- A battery drawer in a driverless carrier is locked by two round steel bolts that drop from its front. This part receives them.
- Datum: the middle of the 610 mm between two steel side walls, the frame's outer edge, and the drawer front's lower edge.
- Bolts: 8 mm diameter, 195.5 mm each side of the middle, 7.5 mm in from the frame's edge. Their tips reach 19.5 mm below the drawer front.
- Height available: from the drawer front down to a floor 22 mm below it.
- The locked drawer may move 1 mm in all along its travel. Across it, the welded frame scatters by ±3 mm.
- An M12 x 1 inductive sensor must see one bolt; it is sure of it to 2.2 mm.
- Load: a 123 kg drawer braked at 3 m/s², about 370 N, perhaps all on one bolt.
- 60 needed a year.

One bar across the whole opening holds both bolts and the sensor in line, and its ends meet the side walls for welding. It is sawn from 30 x 18 flat bar in S235, 610 mm long.

Each bolt gets a slot of 9 x 22. The 9 mm gives the permitted 1 mm of play along the travel. The 22 mm leaves 7 mm each way across it, more than the weld scatter.

The slots leave 3 mm of steel on the outer side. Taken as a beam 22 mm long and 18 high, it sees 370 x 22 / 8 / 27 = 38 MPa with the whole load on one bolt.

The sensor's thread runs in from the back at mid-height and breaks into one slot. That gives it 18 mm of thread, and its face can be set 0.3 mm short of the slot. The bolt is then 0.3 to 1.3 mm away over its play along the travel, within the sure range.

CAD program (CadQuery, mm):

```python
"""Latch keeper. Takes a drawer's two bolts, and the sensor that sees one of them shot.
Its origin is the middle of the bar's top, 15 in from the frame's outer edge and 2 below the drawer front; x points outward."""

import cadquery as cq

HALF_W = 550
FRAME_X = 544
BAY_Y = 305
KEEPER, KEEPER_Z, KEEPER_SLOT = (30, 18), -2, (9, 22)  # an 8 bolt has 0.5 each way along the drawer's travel, and 7 across it
SENSOR = (12, 1, 50)
SENSOR_Z = KEEPER_Z - KEEPER[1] / 2
LATCH_Y = 195.5
LATCH_X = -13.5
KEEPER_BOLT_X = HALF_W + LATCH_X - FRAME_X + KEEPER[0] / 2

keeper = (
    cq.Workplane("XY")
    .rect(KEEPER[0], 2 * BAY_Y)
    .extrude(-KEEPER[1])
    .pushPoints([(KEEPER_BOLT_X, s * LATCH_Y) for s in (-1, 1)])
    .slot2D(KEEPER_SLOT[1], KEEPER_SLOT[0], 90)
    .cutBlind(-KEEPER[1])
)
sensor_hole = (
    cq.Workplane("YZ", origin=(-KEEPER[0] / 2, LATCH_Y, SENSOR_Z - KEEPER_Z))
    .circle(SENSOR[0] / 2)
    .extrude(KEEPER[0] / 2 + KEEPER_BOLT_X)
)

result = keeper.cut(sensor_hole)
```
